The carriage joins a guide block and a ball nut to the tooling of a linear axis, reaching round a fixed cover. X is from its middle, Y from the axis's centre line, Z from the wall.

- Guide block: 42 mm wide at Y 22, top at Z 35.5; four M5 on a 32 mm square about X 6; grease port at X -24.
- Nut: 28 mm body, 47 mm long, at Y -17, Z 30, on a 16 mm screw that runs right through the carriage; its flange bolts to the +X end with four M5 on a 38 mm circle, at 45° to Y and Z. It is greased through a groove at X 24.
- Tooling at Z 62: four M5 on 74 × 95 mm, two 5 mm dowels 95 mm apart.
- Sensor flag: two M3, 18 mm apart, at Z 43 on the outer side.
- Fixed parts: base walls from Y ±44 outward, up to Z 36; floor at Z 7.5 (Z 11 beyond Y ±35); cover lips at Y ±40 down to Z 49.5.
- Length plus overtravel: 108 mm.
- Thrust 340 N; static 110 N·m pitch and yaw, 120 N·m roll.
- Grease from outside, tooling on. 500 a year.

Most of this shape is one constant section, so I extrude it in 6061-T6, saw it to 90 mm and machine only the working faces. That leaves 18 mm for overtravel.

Two wings, 9 mm thick, rise outside the cover from Z 38 to 62. They clear the base walls by 2 mm. The M5 threads have 2 mm of metal on each side at the top, but only 1 mm where the wing's root is relieved for the cover's lip. The bridge between them tops out at Z 47, 2.5 mm under the cover's lips. Round the nut it thickens into a hump and a keel, with 5 mm above the bore and 4 mm below.

The nut's bore is 48 mm deep, so the body enters fully before the flange seats. A shoulder 5 mm high stands against the guide block and helps its four screws against yaw. That joint is the one to test.

Two grease passages start on the outer face of the wing at -Y. One opens into the nut's bore. The other passes above the screw and meets a 45° branch from the block's port.

CAD program (CadQuery, mm):

```python
"""Carriage."""

import math
import cadquery as cq

SCREW_Y, SCREW_Z = -17, 30
RAIL_Y = 22                         # as far out as the wall lets a full-size block go
PITCH = {3: 0.5, 4: 0.7, 5: 0.8, 6: 1.0}
CLEAR = {3: 3.4, 4: 4.5, 5: 5.5}
SINK = {4: 7.5, 5: 9.5}                                                 # counterbores for ISO 4762 heads
DRILL_POINT, JIG_POINT = 140, 118   # carbide drills on the mill, HSS in the jig
RUN_OUT = 2.5                       # pitches of core hole under a blind thread
PILOT_PAST = 0.6                    # pilot hole under a blind reamed hole
MOUTH = 0.3                         # chamfer at tapped and reamed holes
LEAD_IN = 0.5                       # chamfer at bores and spigots
FLOOR_T = 7.5
BLOCK_L = 76
BLOCK_W = 42
BLOCK_H = 28
BLOCK_SPAN = 32
BLOCK_PATTERN = [(i * BLOCK_SPAN / 2, j * BLOCK_SPAN / 2) for j in (1, -1) for i in (j, -j)]
BLOCK_PORT_X = -30
BLOCK_TOP = FLOOR_T + BLOCK_H
NUT_D = 28
NUT_L = 57
NUT_FLANGE_T = 10
NUT_PCD = 38
NUT_HOLES = [(NUT_PCD / 2 * math.cos(math.radians(a)), NUT_PCD / 2 * math.sin(math.radians(a))) for a in (45, 135, 225, 315)]
NUT_THREAD, NUT_BORE_T = 12, NUT_L - NUT_FLANGE_T + 1       # in the carriage
CARRIAGE_L, WING_IN, WING_OUT, WING_FOOT, WING_TOP, WING_CHAMFER = 90, 43, 52, 38, 62, 0.8
BRIDGE_TOP, HUMP_TOP, BODY_HALF, KEEL_Z = 47, 49, 41, 12    # hump and keel round the nut
ROOT_Y, ROOT_TOP, ROOT_R = 44, 52.5, 3                      # round relief at each wing's root, for the cover's lip
WING_HOLES, WING_THREAD, WING_DOWEL_D, WING_DOWEL_T = (74, 95), 15, 5, 12
GROOVE_Z, GROOVE_PITCH, GROOVES, GROOVE_R = 50.5, 2, 4, 0.5
FLAG_HOLES, FLAG_HOLE_Z, FLAG_THREAD = 18, 43, 7
BLOCK_X = (CARRIAGE_L - BLOCK_L) / 2 - 1        # the block's far seal lies just behind the carriage's end
BLOCK_SINK_Z, DATUM_H = 41.5, 5     # the seat of the block's screws, and its shoulder
BLOCK_HOLES = [(BLOCK_X + x, RAIL_Y + y) for x, y in BLOCK_PATTERN]
SCREW_WAY_D = 18
NIPPLE_M = 6
BLOCK_FEED_X, NUT_FEED_X, GREASE_Z, GREASE_THREAD = BLOCK_X + BLOCK_PORT_X, 24, 43, 7
BRANCH_D, BRANCH_RISE = 2.5, GREASE_Z - BLOCK_TOP       # rises at 45 degrees from the block's port to the end of its passage
BRANCH_OUT, BRANCH_L = cq.Vector(0, 1, -1).normalized(), BRANCH_RISE * math.sqrt(2) + BRANCH_D
BRANCH_START = cq.Vector(BLOCK_FEED_X, RAIL_Y, BLOCK_TOP) + BRANCH_OUT * BRANCH_D          # clear of the block's seat
PASSAGES = [(BLOCK_FEED_X, WING_OUT + RAIL_Y - BRANCH_RISE), (NUT_FEED_X, WING_OUT + SCREW_Y - 5)]     # X and depth: to the block, to the nut
PX = (1, 0, 0)
NX = (-1, 0, 0)
PY = (0, 1, 0)
NY = (0, -1, 0)
PZ = (0, 0, 1)


def across(x, points, y0=0, z0=0):
    """Points (y, z) of a cross-section, at x."""
    return [(x, y0 + y, z0 + z) for y, z in points]


def outline(points):
    """A face through corners (x, y) or (x, y, radius)."""
    corners = [p[:2] for p in points]
    sketch = cq.Sketch().polygon(corners + corners[:1])
    for x, y, radius in (p for p in points if len(p) > 2):
        sketch = sketch.reset().vertices(cq.selectors.NearestToPointSelector((x, y, 0))).fillet(radius)
    return sketch.reset()


def turned(points):
    """A solid of revolution through corners (radius, place along the axis)."""
    return cq.Workplane("XZ").polyline(points).close().revolve(360, (0, 0, 0), (0, 1, 0))


def point_of(d, angle=DRILL_POINT):
    return d / 2 / math.tan(math.radians(angle / 2))


def core_of(m):
    return round(m - PITCH[m], 1)


def pilot_of(d):
    return round(d - 0.2, 1)


def tapped(m, depth, drilled=None):
    """A blind thread with its core hole, which the jig may drill on as a passage."""
    core, end = core_of(m) / 2, drilled or depth + RUN_OUT * PITCH[m]
    tip = end + point_of(2 * core, JIG_POINT if drilled else DRILL_POINT)
    return turned([(0, 0), (m / 2 + MOUTH, 0), (m / 2, -MOUTH), (m / 2, -depth), (core, -depth), (core, -end), (0, -tip)])


def reamed(d, depth):
    """A blind dowel hole with its pilot hole."""
    pilot, end = pilot_of(d) / 2, depth + PILOT_PAST
    return turned([(0, 0), (d / 2 + MOUTH, 0), (d / 2, -MOUTH), (d / 2, -depth), (pilot, -depth), (pilot, -end), (0, -end - point_of(2 * pilot))])


def bored(d, depth, chamfer_size=LEAD_IN):
    """A flat-bottomed or through bore with a lead-in."""
    return turned([(0, 0), (d / 2 + chamfer_size, 0), (d / 2, -chamfer_size), (d / 2, -depth), (0, -depth)])


def plain(d, depth):
    return cq.Workplane("XY").circle(d / 2).extrude(-depth)


def cut(body, tool, normal, *points):
    """The body less the tool at each point, the tool's Z along the normal."""
    for p in points:
        body = body.cut(tool.val().moved(cq.Plane(origin=p, normal=normal).location))
    return body


def carriage_section():
    datum, edge, hump = RAIL_Y - BLOCK_W / 2, RAIL_Y + BLOCK_W / 2, NUT_D / 2 + 2
    wing = [(WING_OUT, WING_FOOT, 0.5), (WING_OUT, WING_TOP), (WING_IN, WING_TOP), (WING_IN, ROOT_TOP, 0.5), (ROOT_Y, ROOT_TOP - ROOT_Y + WING_IN, 2), (ROOT_Y, BRIDGE_TOP, ROOT_R)]
    rise, relief = HUMP_TOP - BRIDGE_TOP, 0.5
    section = outline([
        (datum, BLOCK_TOP), (edge, BLOCK_TOP), (edge, WING_FOOT, 0.5), *wing,
        (SCREW_Y + hump + rise, BRIDGE_TOP), (SCREW_Y + hump, HUMP_TOP), (SCREW_Y - hump, HUMP_TOP), (SCREW_Y - hump - rise, BRIDGE_TOP),
        *[(-p[0], *p[1:]) for p in reversed(wing)], (-BODY_HALF, WING_FOOT, 0.5),
        (-BODY_HALF, KEEL_Z + 8, 2), (-BODY_HALF + 8, KEEL_Z, 2), (datum - relief, KEEL_Z, 2), (datum - relief, BLOCK_TOP - DATUM_H - relief), (datum, BLOCK_TOP - DATUM_H)])
    grooves = [(side * WING_OUT, GROOVE_Z + k * GROOVE_PITCH) for side in (1, -1) for k in range(GROOVES)]
    return section.push(grooves).circle(GROOVE_R, mode="s").reset()


end, (hole_x, hole_y) = CARRIAGE_L / 2, WING_HOLES
carriage = (
    cq.Workplane("YZ", origin=(-end, 0, 0))
    .placeSketch(carriage_section())
    .extrude(CARRIAGE_L)
    .edges(">Z")
    .chamfer(WING_CHAMFER)
)
carriage = cut(carriage, tapped(5, WING_THREAD), PZ, *[(i * hole_x / 2, j * hole_y / 2, WING_TOP) for i in (1, -1) for j in (1, -1)])
carriage = cut(carriage, reamed(WING_DOWEL_D, WING_DOWEL_T), PZ, *[(0, j * hole_y / 2, WING_TOP) for j in (1, -1)])
for side, normal in ((1, PY), (-1, NY)):
    carriage = cut(carriage, tapped(3, FLAG_THREAD), normal, *[(i * FLAG_HOLES / 2, side * WING_OUT, FLAG_HOLE_Z) for i in (1, -1)])

# the counterbores start at the wings' top, to clear the round at the wing's root
carriage = (
    carriage.copyWorkplane(cq.Workplane("XY", origin=(0, 0, WING_TOP)))
    .pushPoints(BLOCK_HOLES)
    .cboreHole(CLEAR[5], SINK[5], WING_TOP - BLOCK_SINK_Z)
)
carriage = cut(carriage, bored(SCREW_WAY_D, CARRIAGE_L), NX, (-end, SCREW_Y, SCREW_Z))
carriage = cut(carriage, bored(NUT_D, NUT_BORE_T), PX, (end, SCREW_Y, SCREW_Z))
carriage = cut(carriage, tapped(5, NUT_THREAD), PX, *across(end, NUT_HOLES, SCREW_Y, SCREW_Z))
for x, depth in PASSAGES:
    carriage = cut(carriage, tapped(NIPPLE_M, GREASE_THREAD, depth), NY, (x, -WING_OUT, GREASE_Z))
carriage = cut(carriage, plain(BRANCH_D, BRANCH_L), BRANCH_OUT, BRANCH_START)

result = carriage
```
